- Carries the lens nearest the stop in each half of a 1:1 projection lens for 365 nm.
- Datum: a shoulder in the aluminium barrel, 15 mm from the middle plane between the two halves. The bore there is 98 mm and the shoulder's opening 72 mm.
- The lens is calcium fluoride, 66 mm across, with flat lands outside its 62 mm clear diameter. Toward the stop it bulges 8.38 mm beyond its land; that pole must stand 8.5 mm from the middle plane. Its other pole is 6.62 mm beyond the same land.
- The next cell rests on this one. Its lens reaches 4.4 mm below that cell's face, and the air gap between the lenses is 0.6 ± 0.02 mm.
- The lens must be centred in this part within 0.005 mm; no stray reflections.
- 20 to 22 °C; 80 a year.

Two heights matter here, and both follow from the glass. The lens land must lie 8.5 + 8.38 − 15 = 1.88 mm above the barrel's shoulder. The next cell must start at 1.88 + 6.62 + 0.6 + 4.4 = 13.5 mm. So the cell is a plain ring 13.5 mm long, and its length sets the air gap.

I turn it from aluminium, which expands with the barrel and keeps the fit. The outside is 97.98 mm, 0.02 mm under the bore. Outside, seat and upper face are cut in one chucking so that they run true to each other.

The seat bore is 66.1 mm. That leaves 0.05 mm all round to centre the lens before it is cemented. The ledge under it opens to the full 62 mm. Black anodising cuts reflections, and a 0.5 mm chamfer leads the cell into the barrel.

The part in FreeCAD (millimetres):

```python
"""Inner fluorite cell. Its lens is centred on the seat and cemented; its length sets the air gap to the next lens."""

import FreeCAD as App
import Part
from FreeCAD import Vector
from math import sqrt

CELL_BORE = 98
CLOSE_FIT = 0.02
GLASS_D = CELL_BORE - CLOSE_FIT

# The lens: its air gap and inner radius, counted away from the middle of the barrel
d = 66
clear = 62
gap = 8.5
inner_r = 61.5
sag = inner_r * (1 - sqrt(1 - (clear / 2 / inner_r) ** 2))

start, end = 15, 28.5
length = end - start
seat = gap + sag - start

piece = Part.makeCylinder(GLASS_D / 2, length)
lead_in = [e for e in piece.Edges if abs(e.CenterOfMass.z) < 1e-6]
piece = piece.makeChamfer(0.5, lead_in)

piece = piece.cut(Part.makeCylinder(clear / 2, length))
piece = piece.cut(Part.makeCylinder((d + 0.1) / 2, length - seat, Vector(0, 0, seat)))

result = piece
Part.show(result)
```
